The front bumper of a cleaning robot sits on a curved steel plate that is bolted down only in the middle. Each end of that plate must also be held, at a fixed distance below the chassis.

Requirements:
- Chassis plate above and bumper plate below are parallel, each 4.76 mm thick, with 85.7 mm between their facing surfaces.
- Both have a 5.5 mm hole on the same vertical axis, and stainless M5 × 14 screws, class A2-70, enter from outside.
- If someone pushes the robot into a wall by hand, one support may take 400 N horizontally at its lower end. The plates stay parallel.
- Splash water from the floor.
- The bumper plate must come off for repair.
- Two per robot, 600 a year.

A distance piece with a thread in each end does the job, and the plates can be unscrewed again. Round bar needs only sawing, drilling and tapping.

With the plates kept parallel, the post bends most at its ends: 400 × 85.7 / 2 = 17 Nm. A 12.7 mm bar with an M5 hole in it has a modulus of about 196 mm³, so the stress is 87 N/mm². Aluminium 6061-T6 yields at about 275, so I take it. It is light, and anodised it stands the splashes.

The length is 85.72 mm, the gap itself, so the screws clamp the plates hard against flat ends.

Each end has 12 mm of M5 thread in a hole 15 deep. The screws reach 14 − 4.76 = 9.2 mm in, nearly two diameters, and cannot bottom.

At each end the screw alone holds the 17 Nm, against the post's rim 6.35 mm from its axis. That takes at least 17,100 / 6.35 = 2.7 kN. The screw yields at 14.2 mm² × 450 N/mm² = 6.4 kN, so it holds. It must be tight, though: 4 Nm gives it a pull of about 4 kN.

CAD program (CadQuery, mm):

```python
"""Bumper post."""

import cadquery as cq

PLATE = 4.76

CHASSIS_TOP = 212
CHASSIS_UNDER = CHASSIS_TOP - PLATE
CASTER = (0, 515, 112)
NOSE_Z = CASTER[2]
POST_D = 12.7
POST_LONG = CHASSIS_UNDER - NOSE_Z - 2 * PLATE
POST_TAP = (5, 12, 15)  # thread, its depth and the hole's

post = cq.Workplane("XY").circle(POST_D / 2).extrude(POST_LONG)
for end in (">Z", "<Z"):
    post = post.faces(end).workplane().hole(*POST_TAP[:2])
    post = post.faces(end).workplane().hole(4.2, POST_TAP[2])

result = post
```
